All five digits of a prosthetic hand use the same fingertip shell in two halves, 500 a year of this one. Sizes in mm run from the middle joint's axis and from the mid-plane. A 10 mm motor unit lies on the centreline from 12 to 39.5. Its mount and steel side plates fill the width to 7.9 as far as 15, with an M2 screw at 10.4 whose head seats on a 3 mm steel sleeve, 8.7 out. Two 2 mm dowels, also at 10.4 and 4.3 to either side of the screw, stand out to 9. On this half's side a link pin's 3 mm head stands out to 8.5; it lies 5.2 from the joint's axis, 55° from the centreline toward the palm side, or 73.5° in the thumb. A 24 x 8 x 1.2 board lies under the motor on the palm side, centred at 30, and a 3.5 mm flat cable runs along the back. The other half is drawn on by a 1.7 mm tapping screw at 46. Closed, at 101.5°, the shell stops on the next segment's shell. There a 15 mm gear, its axis 9.6 from the joint, turns between 2.5 and 4.3 on this half's side. The pad carries 0.4 kg and takes knocks; neighbouring fingers allow 11 of half width.

The shell gives the fingertip its shape and holds motor and board, while the steel side plates carry the joint. A clear PETG print, sanded and coated, is enough for that and needs no mould.

The half is 9.7 mm wide at the joint, tapers to 8.3 and ends in a dome at 49.5 mm. Walls are 1.4 mm round the motor. Two ribs, at 17.8 and 33 mm, are bored to 10.4 mm and support it, and a pocket of 24.4 x 8.4 mm takes the board. The tapping screw bites in a 1.4 mm hole.

Over the joint the cheek is a round of 7.4 mm radius that stands 0.2 mm clear of the side plate, so it carries no load there. The mount screw's head rests on the steel sleeve and merely keeps the plastic in place.

The palm-side rim at 9.6 mm is the closing stop. At 101.5° it would come within about 0.2 mm of the gear's teeth, which the print's tolerance and the shell's 0.1 mm of play on the steel sleeve may take up. A notch 0.8 mm deep and 2.8 mm wide makes that about 1 mm.

CAD program (CadQuery, mm):

```python
"""Tip housing left."""

import math
import cadquery as cq

THUMB_SET_BACK = 18.5  # the thumb's tip is set back on its crank
ROOM = 4.5
WHEEL_W = 1.8
FIRST_Z = -4.3
PLATE_T = 1.2
PLATE_Z = ROOM + PLATE_T
EAR_T = 1.2
EAR_Z = PLATE_Z + 1
TIP_CRANK = (5.2, 55)
SADDLE_R = 8.65
GUIDE_H, GUIDE_W = 0.6, 4.4
GUIDE_Y = -SADDLE_R - GUIDE_H / 2
MOUNT_END = 15
EAR_SCREW_X = 10.4
EAR_DOWEL_Y = 4.3
EAR_DOWEL = 2
SLEEVE_D = 3
SLEEVE_L = 0.8
HEAD_X = 12
HEAD_L = 10.5
MOTOR_D = 10
CAN_L = 15.6
CAP_T = 0.7
CAN_X = HEAD_X + HEAD_L + CAP_T
CAN_END = CAN_X + CAN_L
BOARD_L, BOARD_W, BOARD_T = 24, 8, 1.2
BOARD_X, BOARD_Y = 30, 5.3
TIP_ROWS = [(-8, -10.3, 10, 9.7, 4), (12, -10.3, 10, 9.7, 4), (15, -10.1, 9.9, 9.6, 3.8), (21, -9.4, 9.8, 8.7, 3), (41, -8.8, 9.6, 8.3, 2.8)]
TIP_L, TIP_WALL, CHEEK_R = 49.5, 1.4, 7.4
TIP_BACK_X, TIP_FRONT_X = 0.8, 9.6
WHEEL_NOTCH, WHEEL_NOTCH_W = 0.8, 2.8  # in the rim of the fingertip's palm side, for the first wheel
MOTOR_RIBS, HOLLOW_END = (17.8, 33), 43.8
PIVOT_EYE = 4.4  # the opening in a cheek over each pivot
TIP_SCREW_X = 46
EAR_SCREW_SEAT = EAR_Z + EAR_T + SLEEVE_L


def polar(radius, angle):
    return radius * math.cos(math.radians(angle)), radius * math.sin(math.radians(angle))


def eased(rows, count):
    """Rows at even steps, on curves through the given rows that never overshoot them."""
    steps = [math.hypot(b[0] - a[0], max(abs(v - u) for u, v in zip(a[1:4], b[1:4]))) for a, b in zip(rows, rows[1:])]
    rates = [[(v - u) / h for u, v in zip(a, b)] for a, b, h in zip(rows, rows[1:], steps)]
    slopes = [rates[0], *([2 * p * q / (p + q) if p * q > 0 else 0 for p, q in zip(a, b)] for a, b in zip(rates, rates[1:])), rates[-1]]
    out = []
    for i in range(count):
        s, k = i * sum(steps) / (count - 1), 0
        while k < len(steps) - 1 and s > steps[k]:
            s, k = s - steps[k], k + 1
        t, h = s / steps[k], steps[k]
        out.append([(1 + 2 * t) * (1 - t) ** 2 * a + t * (1 - t) ** 2 * h * p + t * t * (3 - 2 * t) * b + t * t * (t - 1) * h * q
                    for a, b, p, q in zip(rows[k], rows[k + 1], slopes[k], slopes[k + 1])])
    return out


def half_body(rows, count, under=0):
    """One half of a digit's housing, lofted along X through rounded sections that stand on z = -under."""
    wires = []
    for x, back, front, half, fullness in eased(rows, count):
        turns = [k * math.pi / 14 for k in range(15)]
        reach = [(abs(math.cos(t)) ** fullness + abs(math.sin(t)) ** fullness) ** (-1 / fullness) for t in turns]
        points = [cq.Vector(x, (front + back) / 2 + (front - back) / 2 * r * math.cos(t), (half + under) * r * math.sin(t) - under) for r, t in zip(reach, turns)]
        wires.append(cq.Wire.assembleEdges([cq.Edge.makeSpline(points, parameters=list(range(15))), cq.Edge.makeLine(points[-1], points[0])]))
    return cq.Solid.makeLoft(wires)


def tip_body(wall=0):
    """Half a fingertip with its dome; with a wall, the room inside it."""
    rows = [(x, back + wall, front - wall, half - wall, fullness) for x, back, front, half, fullness in TIP_ROWS]
    x, back, front, half, fullness = rows[-1]
    middle = (back + front) / 2
    for angle in (15, 30, 45, 60, 72, 82):
        scale, rise = polar(1, angle)
        rows.append((x + (TIP_L - wall - x) * rise, middle + (back - middle) * scale ** 0.85, middle + (front - middle) * scale ** 0.85, half * scale ** 0.85, fullness))
    return cq.Workplane(obj=half_body(rows, 26, 0.3 if wall else 0))


def set_back(digit):
    return THUMB_SET_BACK if digit == "thumb" else 0


def tip_pin(digit):
    return polar(TIP_CRANK[0], TIP_CRANK[1] + set_back(digit))


def prism(points, height):
    """A polygon on XY, extruded to both sides."""
    return cq.Workplane("XY").polyline(points).close().extrude(height, both=True)


EAR_DOWELS = [(EAR_SCREW_X, side * EAR_DOWEL_Y) for side in (1, -1)]


def tip_half():
    # Side outline: a round cheek over the joint, relieved on the palm side
    outline = cq.Workplane("XY").circle(CHEEK_R).extrude(12, both=True).union(prism(
        [(TIP_BACK_X, -12), (TIP_L + 1, -12), (TIP_L + 1, 12), (TIP_FRONT_X + 1, 12), (TIP_FRONT_X, 9), (TIP_FRONT_X - 2, CHEEK_R - 0.4), (TIP_BACK_X, CHEEK_R - 0.4)], 12))
    half = tip_body().intersect(outline)

    # Hollow round the motor, between the ribs that carry it and the board
    hollow = (
        tip_body(TIP_WALL)
        .intersect(cq.Workplane("XY", origin=(MOUNT_END + 1.2, 0, 0)).box(HOLLOW_END - MOUNT_END - 1.2, 30, 30, centered=(False, True, True)))
        .cut(cq.Workplane("XY").pushPoints([(x, 0) for x in MOTOR_RIBS]).box(1.6, 30, 30))
        # stop for the board's corner, beside the cable
        .cut(cq.Workplane("XY", origin=(BOARD_X + BOARD_L / 2 + 0.2, BOARD_Y - 0.6, GUIDE_W / 2 + 0.3)).box(5, 5, 10, centered=False))
    )
    half = half.cut(hollow)
    motor = cq.Workplane("YZ", origin=(MOUNT_END - 1, 0, 0))
    half = half.cut(
        motor.circle(MOTOR_D / 2 + 0.2).extrude(CAN_END - MOUNT_END)
        .union(motor.center(-5.8, 0).rect(3, GUIDE_W).extrude(CAN_END - MOUNT_END))
    )
    board = cq.Workplane("XY", origin=(BOARD_X, BOARD_Y + BOARD_T / 2, 0))
    half = half.cut(
        board.box(BOARD_L + 0.4, BOARD_T + 0.4, BOARD_W + 0.4).translate((0, -0.2, 0))
        .union(board.box(BOARD_L + 0.4, BOARD_T + 2.6, BOARD_W - 1.2))
    )

    # Room for the joint and the motor mount, and the cable's way over them
    half = half.cut(prism(
        [(-9, -9), (TIP_BACK_X, -9), (TIP_BACK_X, -6.8), (MOUNT_END + 0.2, -6.8), (MOUNT_END + 0.2, 6.8), (TIP_FRONT_X, 6.8), (TIP_FRONT_X, 12), (-9, 12)], EAR_Z + EAR_T))
    roof, floor, mouth = GUIDE_Y - GUIDE_H / 2, GUIDE_Y + GUIDE_H / 2, SADDLE_R + 0.3
    half = half.cut(prism(
        [(TIP_BACK_X - 0.5, roof - 0.35), (3, roof), (mouth + 2, roof), (MOUNT_END + 2, roof + 1), (MOUNT_END + 2, -5.6), (MOUNT_END - 2, -5.6),
         (MOUNT_END - 2, floor + 0.6), (mouth + 1.2, floor), (mouth, floor + 0.3), (mouth, -5.6), (TIP_BACK_X - 0.5, -5.6)], GUIDE_W / 2 + 0.3))

    # The cheek stands clear of the side plate, which carries the joint's load
    half = half.cut(prism(
        [(-9, -9), (TIP_BACK_X, -9), (TIP_BACK_X, -6.8), (CHEEK_R - 1, -6.8), (CHEEK_R - 1, 12), (-9, 12)], EAR_Z + EAR_T + 0.2))
    half = half.cut(cq.Workplane("XY").circle(PIVOT_EYE / 2).extrude(12))
    for digit in ("index", "thumb"):
        half = half.cut(cq.Workplane("XY", origin=(*tip_pin(digit), EAR_Z)).circle(1.8).extrude(EAR_T + 0.7))
    ear_screw = cq.Workplane("XY", origin=(EAR_SCREW_X, 0, EAR_SCREW_SEAT))
    half = half.cut(ear_screw.circle(2.2).extrude(3))
    half = half.cut(ear_screw.circle(SLEEVE_D / 2 + 0.1).extrude(1.5, both=True))
    return half.cut(cq.Workplane("XY").pushPoints(EAR_DOWELS).circle(EAR_DOWEL / 2 + 0.12).extrude(12))


housing = (
    tip_half()
    .cut(cq.Workplane("XY").center(TIP_SCREW_X, 0).circle(0.7).extrude(5.2, both=True))
    .mirror("XY")
)
# A closed finger stops on its housings, with the first wheel's teeth free in this notch
housing = housing.cut(
    cq.Workplane("XY", origin=(TIP_FRONT_X - WHEEL_NOTCH, 0, FIRST_Z + WHEEL_W / 2))
    .box(2 * WHEEL_NOTCH, 12, WHEEL_NOTCH_W, centered=(False, False, True))
)

result = housing
```
